This pin joins a push link to the upper limb of an inspection arm, at the elbow. There is one on each side.

- It stands on a strap 4 mm thick that has a reamed 8 mm hole. The strap's upper edge is 6.6 mm from the hole's middle.
- Directly behind the hole, a cross plate offers an M5 thread on the same axis.
- The link has a reamed 8 mm eye, is 5 mm thick and lies from 5 to 10 mm outside the strap's face.
- Each link carries up to 1,150 N: half of a 2,000 N screw, at a slope of 29 degrees.
- The link swings slowly, without grease, and must be easy to take off.
- Four pieces a year.

The thread behind the hole makes this pin simple. One M5 screw runs right through it, holds it down and, with a washer, keeps the link on. The part becomes a stepped sleeve with a 5.2 mm bore, turned complete from bar.

A spigot of 8 mm fills the strap's hole and takes the pull. It is 3.8 mm long, 0.2 mm less than the strap, so that it never bottoms on the plate behind.

The link pulls 7.5 mm outside the strap's face, 9.5 mm from the strap's middle, which makes 10.9 N m. A 16 mm collar resists the tilting. It overhangs the strap's upper edge by 1.4 mm, so on that side it bears only 6.6 mm from the axis, and needs about 1.7 kN of clamping from the screw. Tightened to 2.5 N m, an M5 screw gives about 2.5 kN. The collar is 4.8 mm high, and the journal above it 5.4 mm long, so the link has 0.2 mm of play on each side.

The journal's thin wall sees 1,150 × 2.7 / 40 = 78 MPa in bending. The clamping runs through the same wall and adds 2,500 / 28.4 = 88 MPa, which makes 166 MPa. Half-hard brass C360 bears that, and runs dry in the link's aluminium eye. The screw must not be tightened beyond 2.5 N m, as an M5 screw's usual 5 to 6 N m would more than double the clamping's share.

The part in OpenSCAD (millimetres):

```openscad
// Elbow bush.

$fn = 96;

PILOT_PLAY = 0.05;
SHAFT_PLAY = 0.02;
LINK_Y = 29;
LINK_T = 5;
LINK_PIN_D = 8;
LINK_PLAY = 0.2;
CRANK_SPIGOT = 8;
CRANK_COLLAR_D = 16;
STRAP_Y = 20;
STRAP_T = 4;

LINK_OUT = LINK_Y + LINK_T;

// The point at a distance from one corner towards another.
function towards(from, to, distance) =
    let (d = [to[0] - from[0], to[1] - from[1]])
    [from[0], from[1]] + d / norm(d) * distance;

// The (r, z) outline of a turned piece; a third number chamfers that corner.
module half_section(corners) {
    n = len(corners);
    polygon([
        for (i = [0 : n - 1])
            let (c = corners[i], before = corners[(i + n - 1) % n], after = corners[(i + 1) % n])
            each len(c) > 2
                ? [towards(c, before, c[2]), towards(c, after, c[2])]
                : [c]
    ]);
}

// A spigot for a reamed hole, a collar that stands on the face, and the link's journal.
module crank_pin(face, depth, collar_d, bore_d) {
    spigot = (CRANK_SPIGOT - SHAFT_PLAY) / 2;
    r = (LINK_PIN_D - PILOT_PLAY) / 2;
    foot = 0.2 - depth;
    collar = LINK_Y - LINK_PLAY - face;
    top = LINK_OUT + LINK_PLAY - face;

    rotate_extrude()
        half_section([
            [bore_d / 2, foot],
            [spigot, foot, 0.4],
            [spigot, 0],
            [collar_d / 2, 0, 0.3],
            [collar_d / 2, collar, 0.3],
            [r, collar],
            [r, top, 0.3],
            [bore_d / 2, top]
        ]);
}

// Its spigot takes the link's pull in the strap; a screw through it into the cross plate behind holds its collar down.
module elbow_bush() {
    crank_pin(STRAP_Y + STRAP_T, STRAP_T, CRANK_COLLAR_D, 5.2);
}

elbow_bush();
```
